This pinion drives the reel's spool in slow gear, and passes on the fast gear's torque too. Zero is the end face of the fast pinion's teeth, which it rests on; positive is toward the spool.

- Fast pinion's sleeve: 6.65 mm with flats 5.75 mm apart, running right through to 10.8 mm.
- Main gear: 48 teeth, module 0.8, 20°, profile shift 0.65, at 26.5 mm centres, from 0.1 to 5.2 mm. Ratio 3.0.
- Ratchet wheel: 2 mm thick, from 5.6 mm, with a hole of 11.8 mm and flats 9.1 mm apart.
- Brake disc: from 7.75 mm, with a slot 9.1 mm wide whose floor is at 9.9 mm.

The disc presses with 1,190 N, which must not reach the ratchet wheel. Torque is 4.2 N m. Greased, with traces of salt water. Quantity: 1,500 yearly.

Sixteen teeth give 3.0, but plain gears of module 0.8 would stand 25.6 mm apart. A profile shift of 0.6, with the gear's 0.65, spreads them to 26.5 mm and strengthens the pinion's teeth.

The teeth are 5.6 mm long, a little more than the gear's. Beside them a hub 11.7 mm in diameter has flats 9 mm apart, which turn both ratchet wheel and disc. It lies just under the tooth root of 11.76 mm, so the hob runs out over it. The hub ends at 9.9 mm, on the floor of the disc's slot, so the brake's thrust goes straight down the pinion and leaves the ratchet wheel loose.

The bore is broached to 6.75 mm with flats 5.85 mm apart, before hardening. Its flats lie in line with the hub's, which leaves 1.6 mm of wall there. The steel is 420 stainless, hardened and passivated.

The part in FreeCAD (millimetres):

```python
"""Low pinion. The brief's zero is at z = -7.6 here; +z is toward the spool."""

from math import acos, cos, degrees, pi, radians, sin, tan
import FreeCAD as App
import Part
from FreeCAD import Vector

FIT = 0.05
DISC_SLOT_Z = 2.3
LOW_PINION = (0.8, 16, 0.6)
PRESSURE, BACKLASH = 20, 0.05
PINION_SPLIT_Z = -7.6
RATCHET_Z = -2
SLEEVE_KEY = (6.7, 5.8)
HUB_KEY = (11.7, 9)


def polar(r, angle, z):
    return Vector(r * cos(radians(angle)), r * sin(radians(angle)), z)


def double_d(d, flats, z0, z1, play=0):
    round_bar = Part.makeCylinder((d + play) / 2, z1 - z0, Vector(0, 0, z0))
    slab = Part.makeBox(flats + play, 2 * d, z1 - z0, Vector(-(flats + play) / 2, -d, z0))
    return round_bar.common(slab)


def gear_d(module, teeth, shift):
    return module * (teeth + 2 + 2 * shift)


def gear(module, teeth, shift, z0, z1):
    """Involute teeth, the first on +x."""
    r, alpha = module * teeth / 2, radians(PRESSURE)
    base, tip = r * cos(alpha), gear_d(module, teeth, shift) / 2
    root = tip - 2.25 * module
    involute = lambda a: tan(a) - a
    half = lambda q: degrees((module * (pi / 2 + 2 * shift * tan(alpha)) - BACKLASH) / (2 * r) + involute(alpha) - involute(acos(min(base / q, 1))))
    flank = [(q, half(q)) for q in (root, (root + tip) / 2, tip)]
    teeth_points = []
    for k in range(teeth):
        middle = 360 * k / teeth
        teeth_points.append([[polar(q, middle + side * h, z0) for q, h in flank] for side in (-1, 1)])
    edges = []
    for k, (up, down) in enumerate(teeth_points):
        next_up = teeth_points[(k + 1) % teeth][0]
        edges += [
            Part.Arc(*up).toShape(),
            Part.LineSegment(up[2], down[2]).toShape(),
            Part.Arc(down[2], down[1], down[0]).toShape(),
            Part.LineSegment(down[0], next_up[0]).toShape(),
        ]
    return Part.Face(Part.Wire(edges)).extrude(Vector(0, 0, z1 - z0))


hub = double_d(*HUB_KEY, RATCHET_Z, DISC_SLOT_Z)
bore = double_d(*SLEEVE_KEY, PINION_SPLIT_Z, DISC_SLOT_Z, FIT)

result = gear(*LOW_PINION, PINION_SPLIT_Z, RATCHET_Z).fuse(hub).cut(bore).removeSplitter()
Part.show(result)
```
